Design the ring nut that clamps a glass pump barrel onto its O-ring in a PP valve block. Taking the floor under the glass as zero, the block has an M40 x 1.5 inner thread up to its top at 17.5 mm; the barrel's foot is 33 mm across and 3 mm high, then slopes in at 45° to a 27 mm barrel whose flared open end, 28.6 mm across, must pass through the nut; ribs of a housing fitted later hang down to 26.5 mm. It must squeeze the O-ring until the barrel stands on the floor, hold a further 35 N or so when the barrel is under 1.5 bar, and come off with an ordinary spanner once the housing is removed, at 15 to 40 °C; the need is 10,000 a year.

The nut touches the glass only on its 45° slope. A matching cone centres the barrel and spreads the load, and PP is soft enough to bear on glass without a gasket. The nut's lower end stops 1 mm above the floor, so it cannot bottom before the glass is clamped.

The smallest bore is 29.4 mm, which clears the flared mouth by 0.4 mm a side. It is only 1.5 mm long. Above it the inside opens to about 32 mm, which avoids a thick wall behind the thread.

The M40 x 1.5 thread runs to 18.5 mm. From there to 25.5 mm stands a 36 mm hexagon, clear of the block for a spanner and 1 mm below the housing's ribs. Its corners are rounded to the thread's 40 mm, and 1.9 mm of wall remains at the flats.

It is moulded: split halves form thread and hexagon, and a core from each end forms the inside.

The part in CadQuery (millimetres):

```python
"""Cylinder nut. Presses the cylinder's foot onto the O-ring by its cone; its hexagon stands above the base, for a spanner"""

import cadquery as cq
import math

GLAND_D = 40
GLAND_H = 18.5
GLAND_HEX, GLAND_HEX_H = 36, 7
FOOT_R = 16.5
FOOT_H = 3
GLAND_BORE_R = 14.7

r, bore, top = GLAND_D / 2, GLAND_BORE_R, GLAND_H + GLAND_HEX_H
cone_top = FOOT_H + FOOT_R - bore
nut = (
    cq.Workplane("XZ")
    .polyline([(FOOT_R + 0.5, 1), (r - 0.8, 1), (r, 1.8), (r, top), (bore + 1.4, top), (bore + 1.2, cone_top + 2),
               (bore, cone_top + 1.5), (bore, cone_top), (FOOT_R + 0.4, FOOT_H - 0.4)])
    .close()
    .revolve(360, (0, 0), (0, 1))
)
around_hex = (
    cq.Workplane("XY")
    .transformed(offset=(0, 0, GLAND_H), rotate=(0, 0, 30))
    .circle(r + 1)
    .polygon(6, GLAND_HEX / math.cos(math.radians(30)))
    .extrude(GLAND_HEX_H)
)

result = nut.cut(around_hex)
```
